- Closes the rear cabinet of a vehicle, which houses a lift screw, its brake and a radio unit.
- Datums: the floor and the face of the bay wall.
- Below: a base plate, underside 180 mm up, 628 mm wide and reaching 97 mm from the wall. Its two outer corners are cut by 17 mm. Three M4 threads open downward, on the middle line and 240 mm to each side, 11 mm inside the rear edge.
- Inside: the tower is 622 mm wide, and reaches 80 mm from the wall and 1,311 mm high.
- Above: a flat lid, made separately and welded in between the cover's sides, with its top at 1,315.5 mm. Two M4 screws through it into the tower's head hold the cover's top.
- Loads: handling, and people leaning on it.
- The bay's edges are within reach of hands at every station.
- It comes off for service. Build rate: 100 a year.

Only the lid is mounted on this cover, so it can be a plain wrap: one 1.5 mm DC01 sheet, 635 mm wide, 100 mm deep and 1,137 mm high. Its inside is 98.5 mm from the wall, 1.5 mm outside the base plate and 18.5 mm outside the tower's back.

Four 45° bends carry the sheet round the plate's cut corners. These folds also stiffen a tall, thin panel that people may lean on. Its two free edges face the bay. They are closed into hems 4.5 mm thick, which clear the tower's sides by 2 mm. The hems stop short of the top and bottom, leaving room there for lid and base plate. So the top 12 mm and the bottom 25 mm of each edge stay raw, within reach of a hand: before coating, they are deburred and rounded to 0.5 mm, and the hems' cut ends are deburred with them.

For fixing, a 28 mm flange turns in under the base plate. Its three holes are 5.5 mm for M4, so the cover can be shifted until it lines up with the bay. With the screws below, the rear face stays unbroken. It gets white powder coat.

The model, in CadQuery:

```python
"""Rear cover. z = 0 is the flange's underside, 178.5 mm above the floor; y = 0 is the outer rear face, and the bay wall's face lies at y = 100."""

import math
import cadquery as cq

HALF_W, HALF_L, CORNER, CORNER_R = 317.5, 395, 17, 3
SKIN = 1.5
Z_PLATE = 180
Z_SKIN = Z_PLATE - SKIN
Z_REAR = 1315.5
BAY_Y, HALF_BAY = 30, 265
REAR_DEPTH = HALF_L - BAY_Y - HALF_BAY
COVER_FLANGE, COVER_SCREW_Y, COVER_SCREW_X = 28, 14, (-240, 0, 240)  # screwed from below
CLEAR = {3: 3.4, 4: 4.5, 5: 5.5, 6: 6.6, 8: 9}


def mirrored(half):
    """A whole outline from its right half."""
    return [*half, *((-x, y) for x, y in reversed(half))]


def plan(depth, inset=0):
    """A cabinet's outline from its right edge at the bay to its left one; the face is at y = 0."""
    cut = CORNER + inset * (math.sqrt(2) - 1)
    return mirrored([(HALF_W - inset, depth), (HALF_W - inset, cut), (HALF_W - cut, inset)])


def block(depth, inset, radius, z0, z1):
    """The cabinet's outline as a solid, with its corners rounded."""
    return (
        cq.Workplane("XY", origin=(0, 0, z0))
        .polyline(plan(depth, inset)).close()
        .extrude(z1 - z0)
        .edges("|Z and (not >Y)").fillet(radius)
    )


def wrap(depth, z0, z1):
    """The bent sheet from z0 to z1, open towards the bay."""
    return block(depth, 0, CORNER_R + SKIN, z0, z1).cut(block(depth, SKIN, CORNER_R, z0, z1))


def cover(depth, height):
    """The wrap with its cut corners, a hem at each edge of the bay, and the flange under the base plate."""
    hem, flange = 1.5 * SKIN, COVER_SCREW_X[-1] + 20
    x, y = HALF_W - hem, depth - hem
    z0, z1 = 25, height - 12

    # above and below the hems the raw edges are rounded for hands
    lower = wrap(y, 0, z0).edges("|Z and >Y").fillet(0.5)
    upper = wrap(y, z1, height).edges("|Z and >Y").fillet(0.5)

    curl = (
        cq.Workplane("XY", origin=(0, 0, z0))
        .moveTo(x + hem, y)
        .threePointArc((x, y + hem), (x - hem, y))
        .lineTo(x - hem, y - 9)
        .lineTo(x - SKIN / 2, y - 9)
        .lineTo(x - SKIN / 2, y)
        .threePointArc((x, y + SKIN / 2), (x + SKIN / 2, y))
        .close()
        .extrude(z1 - z0)
    )
    body = wrap(y, z0, z1).union(curl).union(curl.mirror("YZ")).union(lower).union(upper)

    relief = cq.Workplane("XY").box(2 * flange + 2 * SKIN, SKIN, 3 * SKIN, centered=(True, False, False))

    lip = (
        cq.Workplane("YZ")
        .moveTo(0, 4 * SKIN)
        .lineTo(0, 2 * SKIN)
        .tangentArcPoint((2 * SKIN, 0), relative=False)
        .lineTo(COVER_FLANGE, 0)
        .lineTo(COVER_FLANGE, SKIN)
        .lineTo(2 * SKIN, SKIN)
        .tangentArcPoint((SKIN, 2 * SKIN), relative=False)
        .lineTo(SKIN, 4 * SKIN)
        .close()
        .extrude(flange, both=True)
    )
    screws = (
        cq.Workplane("XY")
        .pushPoints([(u, COVER_SCREW_Y) for u in COVER_SCREW_X])
        .circle((CLEAR[4] + 1) / 2)
        .extrude(SKIN)
    )
    return body.cut(relief).union(lip.cut(screws))


result = cover(REAR_DEPTH, Z_REAR - Z_SKIN)
```
